- The core of a magnetic piston: it holds a row of ring magnets and steel yokes between two end pieces.
- Datum: z = 0 at the middle of the stack.
- Stack: 31 mm long; yoke holes 5.03 mm, magnet holes 5.1 mm.
- End pieces: each bears on the stack at z = ±15.5. From that face it has a 5.03 mm pilot hole 3 mm deep, then an M4 thread to a depth of 11.2 mm.
- Each end piece is tightened to 0.5 N·m and must clamp the stack with no gap.
- The piston takes 141 N of air force from either side.
- The part runs through the middle of the magnets and must not carry their field from pole to pole.
- 500 a year.

A magnetic steel shaft would link the poles through the magnets' holes, so the shaft is 303 stainless, which also threads well. The 5 mm diameter is bright bar as bought; only the ends are turned.

The shaft is 50 mm long. Its full diameter runs 2.5 mm past the stack at each end, into the 3 mm pilot holes. This centres the end pieces, and the 0.5 mm left over means they meet the stack before the shaft's shoulder. The threaded ends reach 9.5 mm into the 11.2 mm deep threads, so they cannot bottom either.

A neck 3 mm across and 1.3 mm long lies between shoulder and thread for the threading tool to run out. It is the weakest section. Tightening to 0.5 N·m pulls with about 0.5/(0.2 × 0.004) = 625 N, or 88 MPa in the neck, which the steel carries easily. The clamping force is over four times the air force.

The model, in CadQuery:

```python
"""Piston shaft."""

import cadquery as cq

BREAK = 0.3  # broken edges and lead-ins
MAGNETS = 3
MAGNET_T = 7
YOKE_T = 2.5
STACK_L = MAGNETS * MAGNET_T + (MAGNETS + 1) * YOKE_T
SHAFT_D, SHAFT_PILOT = 5, 2.5
SHAFT_THREAD, SHAFT_THREAD_L, SHAFT_LEAD, SHAFT_NECK_D, SHAFT_NECK_L = 4, 7, 0.5, 3, 1.3


def revolved(profile):
    """A piece of revolution about z, from its (diameter, z) outline."""
    return cq.Workplane("XZ").polyline([(d / 2, z) for d, z in profile]).close().revolve(360, (0, 0), (0, 1))


SHAFT_SHOULDER = STACK_L / 2 + SHAFT_PILOT
SHAFT_TIP = SHAFT_SHOULDER + SHAFT_THREAD_L

neck = SHAFT_SHOULDER + SHAFT_NECK_L
half = [(0, SHAFT_TIP), (SHAFT_THREAD - 2 * SHAFT_LEAD, SHAFT_TIP), (SHAFT_THREAD, SHAFT_TIP - SHAFT_LEAD), (SHAFT_THREAD, neck), (SHAFT_NECK_D, neck),
        (SHAFT_NECK_D, SHAFT_SHOULDER), (SHAFT_D - 2 * BREAK, SHAFT_SHOULDER), (SHAFT_D, SHAFT_SHOULDER - BREAK)]
shaft = revolved(half + [(d, -z) for d, z in reversed(half)])

result = shaft
```
